Please design the full-height bracket that closes the chassis opening and holds a PCI Express adapter board. 20,000 a year.

Datum: x up from the board's finger edge, y from its solder face towards the components, z inward from the bracket's outer face.

- Board: 1.57 thick, solder face at y 0, front edge at z 1.9, from x 4.5 to 43. Two M3 x 4 screws pass through it from the component side at x 8 and 38, z 7.6, tightened to 0.5 Nm. Under the board, nothing may pass y -2.67.
- Opening: the bracket's face laps its edges and, up to x 99, keeps within y -1.27 to 17.15.
- Chassis slit: tongue y 2.84 to 13.04, root x -7.89, tip x -15.16.
- Chassis ledge: flange underside x 104.86, y -4.44 to 14.61, reaching z -11.43. Screw slot 4.42 wide, centred at y -1.27, z -5.08, open towards -y. Locating notch y 3.18 to 6.23, from z -7.62 outward.

Cable tugs put 17 N on each screw along y, in opposite directions. Indoor air; it must earth to the chassis and not rust.

One folded strip can close the opening, hook into the slit and carry the board. I use 0.86 mm DC01 steel from a progressive die, nickel plated after forming so that cut edges are covered and the surface conducts.

A lip 3 mm deep stiffens each long edge. The one under the board runs out into two tabs, 7.4 mm wide, whose faces lie at y 0, so the screws clamp the board flat. A 17 N load stresses the fold behind a tab most where it meets the web, 7.2 mm from the screw: on the tab's width alone, to 17 × 7.2 / (7.4 × 0.86² / 6) = 134 MPa, just below about 140 MPa yield.

The sheet holds only 1.7 turns of M3 thread. Collars drawn 0.7 mm deep give 3.1 turns and end at y -1.56, inside the limit.

Notches 1.2 mm wide at three of the four lip ends keep the bends from tearing the web; at the fourth, the strip's edge steps back instead. The tongue leans 5° outward as a lead-in to the slit.

The part in FreeCAD (millimetres):

```python
"""Bracket."""

import math
import FreeCAD as App
import Part
from FreeCAD import Vector

KEY_X = 57.15
SCREW_X, SCREW_YS = 5.7, (8, 38)
THREAD_D = 3
SHEET, CORNER_R = 0.86, 0.45
BEND_R, GRAIN_R = 0.45, 0.7  # inside radii: the lips bend across the strip's grain, flange and tongue along it
FACE_TO_BOARD = 59.05 - KEY_X
BRACKET_W, BACK_EDGE = 18.42, -1.27
FRONT_EDGE = BACK_EDGE + BRACKET_W
FOOT_X, FOOT_INSET, FOOT_R, FOOT_ANGLE = -7.89, 4.11, 1.91, 5  # the tongue that enters the chassis slit
CHASSIS_SLOT, FLANGE_R = 4.42, 1
LIP_DEPTH, LIP_R = 3, 0.6
RELIEF_W, RELIEF_PAST = 1.2, 0.5  # reliefs reach past the bends
TAB_W, TAB_R, COLLAR_H = 7.4, 1.27, 0.7  # form-tapped M3 for the standard's #4-40, 3.1 turns, tightened to 0.5 Nm
TAB_HOLE_Z = FACE_TO_BOARD + SCREW_X
TAB_DEPTH = TAB_HOLE_Z + TAB_W / 2
FULL_TOP, FULL_L, FULL_DEPTH, FULL_SLOT_Z = 104.86, 120.02, 11.43, 5.08  # full height: the flange's underside and sizes
FULL_FLANGE = (FRONT_EDGE - 21.59, FRONT_EDGE - 2.54)  # its back and front edge
FULL_NECK = (FULL_TOP + SHEET - 2.92, FULL_TOP + SHEET - 3.94)  # where these edges begin
NOTCH_Y, NOTCH_W, NOTCH_Z = FRONT_EDGE - 13.97, 3.05, 7.62  # locating notch
FULL_BACK_LIP, FULL_FRONT_LIP = (SCREW_YS[0] - TAB_W / 2, 90), (5.8, 99.2)
BACK_FOLD, FRONT_FOLD = BEND_R, FRONT_EDGE - SHEET - BEND_R  # where the lips' bends begin


class Flap:
    """A bent edge: the way out of the web, where its bend begins, its angle and inside radius, and corners (along, past the bend, radius)."""

    def __init__(self, way, at, angle, bend_r, corners):
        self.way, self.at, self.angle, self.bend_r, self.corners = way, at, angle, bend_r, corners

    def point(self, along, out):
        x, y = self.way
        return (self.at + x * out, along) if x else (along, self.at + y * out)

    @property
    def root(self):
        return [self.point(self.corners[end][0], 0) for end in (0, -1)]


def foot(tip):
    """The tongue and its shoulders, from the front edge round to the back edge."""
    front, back, knee = FRONT_EDGE - FOOT_INSET, BACK_EDGE + FOOT_INSET, FOOT_X - CORNER_R
    reach = knee - tip - math.radians(FOOT_ANGLE) * (GRAIN_R + SHEET / 2)
    tongue = Flap((-1, 0), knee, -FOOT_ANGLE, GRAIN_R, [(front, 0, 0), (front, reach, FOOT_R), (back, reach, FOOT_R), (back, 0, 0)])
    return [(FOOT_X + FOOT_INSET, FRONT_EDGE, CORNER_R), (FOOT_X, front, CORNER_R), tongue,
            (FOOT_X, back, CORNER_R), (FOOT_X + FOOT_INSET, BACK_EDGE, CORNER_R)]


def relief(x, way, front):
    """The notch beside a lip's end at x, from the lip outward."""
    edge, floor = (FRONT_EDGE, FRONT_FOLD - RELIEF_PAST) if front else (BACK_EDGE, BACK_FOLD + RELIEF_PAST)
    return [(x, floor, CORNER_R), (x + way * RELIEF_W, floor, CORNER_R), (x + way * RELIEF_W, edge, CORNER_R)]


def front_lip(start, end):
    out = LIP_DEPTH - SHEET - BEND_R
    return Flap((0, 1), FRONT_FOLD, 90, BEND_R, [(end, 0, 0), (end, out, LIP_R), (start, out, LIP_R), (start, 0, 0)])


def back_lip(start, end):
    """The lip under the board, with a tab for each screw."""
    out, tab = LIP_DEPTH - SHEET - BEND_R, TAB_DEPTH - SHEET - BEND_R
    corners = [(start, 0, 0), (start, out, LIP_R)]
    for x in SCREW_YS:
        left, right = x - TAB_W / 2, x + TAB_W / 2
        corners = corners[:1] if left == start else corners + [(left, out, LIP_R)]
        corners += [(left, tab, TAB_R), (right, tab, TAB_R), (right, out, LIP_R)]
    return Flap((0, -1), BACK_FOLD, 90, BEND_R, corners + [(end, out, LIP_R), (end, 0, 0)])


def chassis_slot(mouth, centre, z):
    """The flange's screw slot, from its side next to the web."""
    r, out = CHASSIS_SLOT / 2, z - GRAIN_R
    floor = centre + (r if centre > mouth else -r)
    return [(mouth, out - r, FLANGE_R), (floor, out - r, r - 0.01), (floor, out + r, r - 0.01), (mouth, out + r, CORNER_R)]


def full_outline():
    (back, front), out, notch = FULL_FLANGE, FULL_DEPTH - GRAIN_R, NOTCH_Z - GRAIN_R
    flange = Flap((1, 0), FULL_TOP - GRAIN_R, -90, GRAIN_R, [
        (back, 0, 0), *chassis_slot(back, BACK_EDGE, FULL_SLOT_Z), (back, out, 2 * FLANGE_R),
        (NOTCH_Y, out, CORNER_R), (NOTCH_Y, notch, CORNER_R), (NOTCH_Y + NOTCH_W, notch, CORNER_R), (NOTCH_Y + NOTCH_W, out, CORNER_R),
        (front, out, FLANGE_R), (front, 0, 0)])
    return [*foot(FULL_TOP - FULL_L),
            *relief(FULL_BACK_LIP[0], -1, False)[::-1], back_lip(*FULL_BACK_LIP), *relief(FULL_BACK_LIP[1], 1, False),
            (FULL_NECK[0] - (BACK_EDGE - back), BACK_EDGE, FLANGE_R), (FULL_NECK[0], back, FLANGE_R), flange, (FULL_NECK[1], front, FLANGE_R),
            relief(FULL_FRONT_LIP[1], 1, True)[0], front_lip(*FULL_FRONT_LIP), *relief(FULL_FRONT_LIP[0], -1, True)]


def rounded(corners):
    """A face through corners (x, y, radius)."""
    points = [Vector(x, y, 0) for x, y, radius in corners]
    edges, ends = [], []
    for i, (x, y, radius) in enumerate(corners):
        start = end = corner = points[i]
        if radius:
            before = (points[i - 1] - corner).normalize()
            after = (points[(i + 1) % len(points)] - corner).normalize()
            half = before.getAngle(after) / 2
            start = corner + before * (radius / math.tan(half))
            end = corner + after * (radius / math.tan(half))
            middle = corner + (before + after).normalize() * (radius / math.sin(half) - radius)
            edges.append(Part.Arc(start, middle, end).toShape())
        ends.append((start, end))
    for (_, start), (end, _) in zip(ends, ends[1:] + ends[:1]):
        edges.append(Part.makeLine(start, end))
    return Part.Face(Part.Wire(Part.sortEdges(edges)[0]))


outline = full_outline()
up = Vector(0, 0, SHEET)

web = [corner for item in outline for corner in ([(*p, 0) for p in item.root] if isinstance(item, Flap) else [item])]
part = rounded(web).extrude(up)
for flap in (item for item in outline if isinstance(item, Flap)):
    sense = 1 if flap.angle > 0 else -1
    (x0, y0), (x1, y1) = flap.root
    # The bend's axis
    origin = Vector((x0 + x1) / 2, (y0 + y1) / 2, SHEET / 2 + sense * (SHEET / 2 + flap.bend_r))
    axis = Vector(sense * flap.way[1], -sense * flap.way[0], 0)
    section = Part.makeLine(Vector(x0, y0, 0), Vector(x1, y1, 0)).extrude(up)
    bend = section.revolve(origin, axis, abs(flap.angle))
    leaf = rounded([(*flap.point(along, out), radius) for along, out, radius in flap.corners]).extrude(up)
    leaf.rotate(origin, axis, abs(flap.angle))
    part = part.fuse(bend).fuse(leaf)

# Drawn and tapped collars behind the tabs
screws = [Vector(x, 0, TAB_HOLE_Z) for x in SCREW_YS]
for screw in screws:
    part = part.fuse(Part.makeCylinder((THREAD_D + SHEET) / 2, SHEET + COLLAR_H, screw, Vector(0, -1, 0)))
for screw in screws:
    part = part.cut(Part.makeCylinder(THREAD_D / 2, SHEET + COLLAR_H, screw, Vector(0, -1, 0)))

result = part.removeSplitter()
Part.show(result)
```
